- Holds the servo that turns a camera head; the servo hangs beneath, shaft up.
- Datum: the shaft's axis and the servo's top face; y forward, z up, in mm.
- Servo: M2 threads at x ±10.25, y 8.3 and 29. A raised panel, 14 wide and 1.1 high, runs from y 7.8 to 33.6.
- Output disc: 20 across, z 0.6 to 3.1. A yoke turns on top of it, underside at z 3.1, all round.
- M2 screw heads are 1.2 high, those of the posts' M2.5 screws 0.8. The yoke passes over both kinds.
- Support: four round posts, 5 across, M2.5, at x ±17.4, y 31.2 and -2.6, from below.
- The tilting head dips to about z 10.
- Loads: 1.96 N m if the head jams; 13 N upward when the car is lifted by it.
- Indoor air. 2,000 a year.

Only 3.1 mm lies between the servo's face and the turning yoke, and a 1.2 mm screw head must fit in it too. A flat plate of 1.5 mm 5052 leaves 0.4 mm over the heads. A 2 mm plate would touch: 2 + 1.2 = 3.2 mm. Laser cutting alone makes it.

The disc starts below the plate's top, so it turns in a round opening with 0.6 mm to spare. A slot 14.6 mm wide runs forward from there and clears the raised panel, so the plate lies flat on the servo.

On each side 13.7 mm of sheet remains between slot and edge, and carries both servo screws and the front post. A jam puts 1960 / (4 x 14.6) = 34 N sideways on each servo screw, and 20 N on each post.

Four further 2.9 mm holes and a small notch at each end complete the outline.

CAD program (CadQuery, mm):

```python
"""Pan plate. About the pan axis."""

import cadquery as cq

SIDES = (1, -1)
CLEAR = {1.6: 1.8, 2: 2.3, 2.5: 2.9, 3: 3.3, 4: 4.5}  # clearance holes by screw size
PLATE_T = 1.5
SERVO_HOLE_X = 10.25
SERVO_HOLES_TOP = (8.3, 29)
DISC_D = 20
PAN_Y = -33.2
PAN_POSTS = [(s * 17.4, y) for y in (-2, -35.8) for s in SIDES]


def both(half):
    """An outline that is symmetric about x = 0, from its right half."""
    return [*half, *[(-x, y) for x, y in reversed(half) if x]]


plate = (
    cq.Workplane("XY")
    .polyline(both([(2.5, -14.3), (2.5, -20.8), (21, -20.8), (21, 33.7), (12.5, 42.2), (2.5, 42.2), (2.5, 39.6)]))
    .close()
    .extrude(PLATE_T)
)

# outer corners, then the corners of the two notches
plate = plate.edges("|Z").filter(lambda e: abs(e.Center().x) > 12).fillet(2)
plate = plate.edges("|Z").filter(lambda e: abs(e.Center().x) < 3 and e.Center().y < 40).fillet(1)
plate = plate.edges("|Z").filter(lambda e: abs(e.Center().x) < 3 and e.Center().y > 42).fillet(0.6)

disc = cq.Workplane("XY").circle(DISC_D / 2 + 0.6).extrude(PLATE_T)
window = cq.Workplane("XY").box(14.6, 34.2, PLATE_T, centered=(True, False, False)).edges("|Z").fillet(1)
post_holes = (
    cq.Workplane("XY")
    .pushPoints([(x, y - PAN_Y) for x, y in PAN_POSTS] + [(s * 17, y) for y in (-16.8, 17.5) for s in SIDES])
    .circle(CLEAR[2.5] / 2)
    .extrude(PLATE_T)
)
servo_holes = (
    cq.Workplane("XY")
    .pushPoints([(s * SERVO_HOLE_X, y) for y in SERVO_HOLES_TOP for s in SIDES])
    .circle(CLEAR[2] / 2)
    .extrude(PLATE_T)
)

result = plate.cut(disc).cut(window).cut(post_holes).cut(servo_holes)
```
